The last piece of a welding robot's arm is the face on which tools are mounted, to ISO 9409-1-40-4-M6: rim 50 mm, centring recess 25 mm, four M6 threads on a 40 mm circle and a 6 mm pin hole on the same circle. It is driven by a gear unit whose 42 mm output has its face 9 mm behind the tool face and stands 3 mm proud of the fixed case. The output has eight M3 threads on a 34 mm circle; its centre is open and full of grease, with an O-ring of 23 mm bore in its face. Tools weigh up to 6 kg, torque peaks at 18 N m, and the zero position is checked by a gauge at the rim. 300 a year.

The standard fixes the front and the gear unit the back. What is left to me is to fit two bolt patterns and a grease lid into a disc 11 mm thick. I turn it from C45, because tools are changed often and M6 threads only about 9 mm deep last better in steel than in aluminium.

A 42 mm seat, 2 mm deep, centres it on the output and leaves 1 mm to the fixed case. The centring recess is 5 mm deep and doesn't break through: 4 mm of solid metal closes the grease in, against the O-ring. All holes lie outside that ring.

The eight M3 heads sink 4 mm, below the tool face. They are turned 22.5 degrees from the M6 threads and the pin, which leaves about 1.5 mm of metal between the holes. At 3.8 kN each they hold 8 × 3,800 × 0.15 × 0.017 = 78 N m by friction. A notch in the rim takes the gauge.

CAD program (build123d, mm):

```python
"""Tool flange. It is the lid of the J6 reducer's grease, on the output's O-ring."""

import math
from collections import namedtuple
from functools import cache
from build123d import *

X, Y, Z = Vector(1, 0, 0), Vector(0, 1, 0), Vector(0, 0, 1)
CUT = Mode.SUBTRACT
FLANGE_OUT = 110
LEAD_IN = 0.5
Thread = namedtuple("Thread", "pitch drill clear head key")
THREAD = {3: Thread(0.5, 2.5, 3.4, 5.5, 2.5), 4: Thread(0.7, 3.3, 4.5, 7, 3), 5: Thread(0.8, 4.2, 5.5, 8.5, 4), 6: Thread(1, 5, 6.6, 10, 5),
          8: Thread(1.25, 6.8, 9, 13, 6), 10: Thread(1.5, 8.5, 11, 16, 8), 12: Thread(1.75, 10.2, 13.5, 18, 10)}
Notch = namedtuple("Notch", "wide deep long")
WRIST_NOTCH = Notch(6, 3, 5)
NOTCH_CORNER = 1.7
J6_OUTPUT_Z = -101
TOOL_RIM, TOOL_RECESS, TOOL_PITCH, TOOL_PIN, TOOL_THICK = 50, 25, 40, 6, 11  # ISO 9409-1-40-4-M6
TORCH_DISC = 28
BRACKET_THICK = 14
BUSH_COLLAR = (14, 3)
TOOL_WASHER = (6.4, 12, 1.6)


def frame(at, z, x=None):
    return Location(Plane(at, x_dir=x, z_dir=z))


def ring(centre, axis, pitch, count, start=0, first=None):
    """Points on a pitch circle; angles count from y about x, and from x about the other axes."""
    first = first or (Y if abs(axis.X) > 0.9 else X)
    return [Vector(centre) + first.rotate(Axis((0, 0, 0), axis), start + 360 * k / count) * (pitch / 2) for k in range(count)]


def outline(points, plane=Plane.XY):
    """A flat face through corners (u, v) or (u, v, radius)."""
    if sum(a[0] * b[1] - b[0] * a[1] for a, b in zip(points, points[1:] + points[:1])) < 0:
        points = points[::-1]
    corners, edges = [], []
    for before, here, after in zip(points[-1:] + points[:-1], points, points[1:] + points[:1]):
        p, radius = Vector(here[:2]), here[2] if len(here) > 2 else 0
        a, b = (Vector(before[:2]) - p).normalized(), (Vector(after[:2]) - p).normalized()
        half = math.radians(a.get_angle(b)) / 2
        corners.append((p + a * (radius / math.tan(half)), p + (a + b).normalized() * (radius / math.sin(half) - radius) if radius else None, p + b * (radius / math.tan(half))))
    for (start, middle, end), following in zip(corners, corners[1:] + corners[:1]):
        if middle is not None:
            edges.append(Edge.make_three_point_arc(start, middle, end))
        if (following[0] - end).length > 1e-6:
            edges.append(Edge.make_line(end, following[0]))
    return plane * Face(Wire(edges))


def oblong(u, v, radius=0):
    return [(u[0], v[0], radius), (u[1], v[0], radius), (u[1], v[1], radius), (u[0], v[1], radius)]


def both(half):
    return -half, half


def slab(points, axis, span, mode=Mode.ADD):
    """An outline in (y, z), (x, z) or (x, y), extruded along the third axis over span."""
    plane = Plane.YZ.offset(span[0]) if axis == X else Plane.XZ.offset(-span[0]) if axis == Y else Plane.XY.offset(span[0])
    return extrude(outline(points, plane), amount=span[1] - span[0], dir=axis, mode=mode)


def turned(profile, at=(0, 0, 0), axis=Z, mode=Mode.ADD):
    """A profile of (radius, height) corners, revolved."""
    across = X if abs(axis.X) < 0.9 else Z
    across = (across - axis * across.dot(axis)).normalized()
    return revolve(outline(profile, Plane(at, x_dir=across, z_dir=across.cross(axis))), Axis(at, axis), mode=mode)


def seat(d, depth, at, out, lead_in=LEAD_IN):
    """A bore with its lead-in, in the face at `at` that looks along `out`."""
    turned([(0, -depth), (d / 2, -depth), (d / 2, -lead_in), (d / 2 + lead_in, 0), (0, 0)], at, out, CUT)


class Mark:
    """One link's half of a zero mark: a notch at `at`, in the edge between the rim that looks along `out` and the face that looks along `up`."""

    def __init__(self, notch, at, out, up):
        self.notch, self.plane = notch, Plane(Vector(at) - up * notch.long, x_dir=out, z_dir=up)
        self.floor = outline(oblong((-notch.deep, 2 * notch.deep), both(notch.wide / 2), NOTCH_CORNER), self.plane)

    def cut(self):
        extrude(self.floor, amount=self.notch.long, dir=self.plane.z_dir, mode=CUT)


def holes(d, span, points, out):
    with Locations(*[frame(Vector(p) + out * span[0], out) for p in points]):
        Cylinder(d / 2, span[1] - span[0], align=(Align.CENTER, Align.CENTER, Align.MIN), mode=CUT)


class Screws:
    """A set of equal screws. points: where the heads bear; out: the way that the heads look; grip: what they clamp;
    through: the thickness of the tapped piece, where the thread runs right through it; sunk: the depth of the heads' counterbores."""

    def __init__(self, name, m, length, points, out, grip, through=0, sunk=0, norm="ISO4762"):
        self.name, self.m, self.length, self.out, self.grip, self.through, self.sunk, self.norm = name, m, length, out, grip, through, sunk, norm
        self.points, self.thread, self.title = [Vector(p) for p in points], THREAD[m], name.split(",")[0] + "s" * (len(points) > 1)
        self.mouths = [p - out * grip for p in self.points]
        self.tap_depth = through or round(length - grip + 2 * self.thread.pitch, 1)
        self.drill_depth = through or round(self.tap_depth + 2 * self.thread.pitch + 0.5, 1)
        self.counterbore, self.countersink = self.thread.head + 1, round(2.24 * m + 0.1, 1)

    def clear(self):
        holes(self.thread.clear, (-self.grip, 0), self.points, self.out)
        if self.norm == "ISO10642":
            with Locations(*[frame(p + self.out * self.sunk, -self.out) for p in self.points]):
                Cone(self.countersink / 2 + self.sunk, 0, self.countersink / 2 + self.sunk, align=(Align.CENTER, Align.CENTER, Align.MIN), mode=CUT)
        elif self.sunk:
            holes(self.counterbore, (0, self.sunk), self.points, self.out)

    def tapped(self, above=0):
        holes(self.m, (-self.tap_depth, above), self.mouths, self.out)
        if not self.through:
            holes(self.thread.drill, (-self.drill_depth, 0), self.mouths, self.out)

    def threads(self):
        return [tapped_hole(self.m, p, p - self.out * self.tap_depth) for p in self.mouths]

    def copies(self, place):
        screw = make_screw(self.norm, self.m, self.length)
        return [place * frame(p, self.out) * screw for p in self.points]

    def names(self):
        return [f"{self.name}-{k + 1}" for k in range(len(self.points))]


def tapped_hole(m, start, end, pitch=None, male=False):
    return {"male": male, "d": m, "pitch": pitch or THREAD[m].pitch, "from": list(Vector(start)), "to": list(Vector(end))}


Reducer = namedtuple("Reducer", "name ratio output front flange spigot bore bearing case_ring output_ring thread_depth grams")
J6_REDUCER = Reducer("strain wave reducer, unit 14, high torque, with Oldham hub, 50 to 1, 7 N m, crossed roller bearing for 41 N m", 50, 42, (57, 3), (72, 20, 26), (54, 28.5), 7, (4, 7), (64, 8, 3), (34, 8, 3), 7, 520)


def output_screws(name, r, at, axis, length, grip, start=0, sunk=0):
    pitch, count, m = r.output_ring
    return Screws(name, m, length, ring(at - axis * grip, axis, pitch, count, start), -axis, grip, sunk=sunk)


J6_OUTPUT_SCREWS = output_screws("J6 output screw, thread lock", J6_REDUCER, Z * (FLANGE_OUT + J6_OUTPUT_Z), Z, 10, 5, 22.5, FLANGE_OUT + J6_OUTPUT_Z - 5)
TOOL_GRIP = TORCH_DISC + BRACKET_THICK + BUSH_COLLAR[1] + TOOL_WASHER[2]
TOOL_SCREWS = Screws("Tool screw", 6, 55, ring(-Z * TOOL_GRIP, Z, TOOL_PITCH, 4, 45), -Z, TOOL_GRIP, TOOL_THICK)
TOOL_PIN_AT = Vector(0, TOOL_PITCH / 2, 0)
TOOL_PROFILE = [(TOOL_RIM / 2 - LEAD_IN, 0), (TOOL_RIM / 2, LEAD_IN), (TOOL_RIM / 2, TOOL_THICK - LEAD_IN), (TOOL_RIM / 2 - LEAD_IN, TOOL_THICK)]
TOOL_RECESS_DEPTH, FLANGE_MARK = 5, Mark(WRIST_NOTCH, (0, -TOOL_RIM / 2, 0), -Y, -Z)


def hexagon(across_flats, span, mode=Mode.ADD):
    return slab([(p.X, p.Y) for p in ring((0, 0, 0), Z, across_flats / math.cos(math.radians(30)), 6)], Z, span, mode)


HEXAGON_HEADS = {3: (5.5, 2)}


@cache
def make_screw(norm, m, length):
    t, tip = THREAD[m], [(0, -length), (0.4 * m, -length), (m / 2, 0.1 * m - length)]
    if norm == "ISO4017":
        flats, high = HEXAGON_HEADS[m]
        with BuildPart() as screw:
            turned([*tip, (m / 2, 0), (0, 0)])
            hexagon(flats, (0, high))
        return screw.part
    head, top, key = {"ISO4762": ([(m / 2, 0), (t.head / 2, 0), (t.head / 2, 0.9 * m), (t.head / 2 - 0.1 * m, m)], m, t.key),
                      "ISO10642": ([(m / 2, -0.62 * m), (1.12 * m, 0)], 0, 0.62 * m),
                      "ISO7380": ([(m / 2, 0), (0.95 * m, 0), (0.95 * m, 0.2 * m, 0.15 * m), (0.4 * m, 0.55 * m)], 0.55 * m, 0.62 * m),
                      "ISO4026": ([(m / 2, 0)], 0, m / 2)}[norm]
    with BuildPart() as screw:
        turned([*tip, *head, (0, top)])
        hexagon(key, (top - (0.55 if norm == "ISO4762" else 0.4) * m, top), CUT)
    return screw.part


with BuildPart() as flange:
    turned([(0, 0), *TOOL_PROFILE, (0, TOOL_THICK)])
    FLANGE_MARK.cut()
    seat(TOOL_RECESS, TOOL_RECESS_DEPTH, (0, 0, 0), -Z)
    seat(J6_REDUCER.output, TOOL_THICK - FLANGE_OUT - J6_OUTPUT_Z, Z * TOOL_THICK, Z)
    holes(TOOL_PIN, (0, TOOL_THICK), [TOOL_PIN_AT], Z)
    J6_OUTPUT_SCREWS.clear()
    TOOL_SCREWS.tapped()

result = flange.part
```
